A webcam stands on a thin plastic leaf that must also accept a tripod screw. This part provides the thread. Heights are from the leaf's underside.

- Thread: 1/4-20 UNC, entered from below. Screws to ISO 1222 stand 4.5 mm out of the tripod's platform. The platform bears on a rubber foot 0.2 mm below the underside, with a 9 mm hole round the thread.
- Leaf: plastic up to 3.2 mm, then a rubber face up to 4.0 mm. The camera's base lies at 4.2 mm, with a recess above the screw.
- Tightening: 0.5 N m by hand, which pulls with about 400 N.
- It must neither turn nor pull out, over years of use.
- Quantity: 200,000 a year.

Every millimetre of thread counts in a 4 mm leaf, so the insert takes the full height and is tapped right through: 4.0 / 1.27 gives 3.1 turns. The screw's tip, at 4.3 mm, passes out at the top.

Free-cutting brass C360 is turned from bar and taps cleanly. The body is 8 mm across, which leaves 0.8 mm of wall outside the thread, or 0.6 mm behind the knurl's grooves, and fits through the foot's 9 mm hole.

The screw pulls the insert down, so a flange 9.8 mm across and 0.8 thick bears on the plastic beneath it. Its shoulder of 25 mm² carries 400 N at 16 MPa. The flange's top lies at 3.2 mm, level with the plastic, so the rubber face runs over it. The leaf is moulded round the insert. A smooth round body would be held by friction alone, and could work loose and turn in the plastic, so a knurl is rolled on it before the bar is bored: 50 straight grooves at 0.5 mm pitch, 0.2 mm deep, from 0.5 to 2.0 mm up the body. There 0.5 N m at 4 mm radius is 125 N, or 4.3 MPa over the 29 mm² of plastic across the grooves' mouths. Straight grooves are enough, as the flange takes the pull, and their closed ends keep the insert from being pushed up. The lower outer edge has a 0.25 mm chamfer.

CAD program (CadQuery, mm):

```python
"""Tripod insert. Threaded 1/4-20 UNC right through, and moulded into the leaf; the flange takes the tripod screw's pull, and a straight knurl on the body its torque."""

import cadquery as cq

LIP_Z = 0.2
LEAF_TOP = 4.2
GRIP_T = 0.8
TRIPOD_D = 6.35
INSERT_D, INSERT_FLANGE, INSERT_CHAMFER = 8, (9.8, 0.8), 0.25
KNURL_Z, KNURL_GROOVES, KNURL_DEPTH = (0.5, 2.0), 50, 0.2  # a pitch of 0.5 round the body

GRIP_Z = LEAF_TOP - GRIP_T
INSERT_H = LEAF_TOP - LIP_Z
INSERT_FLANGE_Z = (GRIP_Z - INSERT_FLANGE[1] - LIP_Z, GRIP_Z - LIP_Z)

r, flange, c = INSERT_D / 2, INSERT_FLANGE[0] / 2, INSERT_CHAMFER
low, high = INSERT_FLANGE_Z
body = (
    cq.Workplane("XZ")
    .polyline([(TRIPOD_D / 2, 0), (r - c, 0), (r, c), (r, low), (flange, low), (flange, high), (r, high), (r, INSERT_H), (TRIPOD_D / 2, INSERT_H)])
    .close()
    .revolve(360, (0, 0, 0), (0, 1, 0))
)

# Knurl: V grooves of 90 degrees, closed at both ends, which the leaf's plastic fills
knurl = (
    cq.Workplane("XY", origin=(0, 0, KNURL_Z[0]))
    .polarArray(r, 0, 360, KNURL_GROOVES)
    .polygon(4, 2 * KNURL_DEPTH)
    .extrude(KNURL_Z[1] - KNURL_Z[0])
)

result = body.cut(knurl)
```
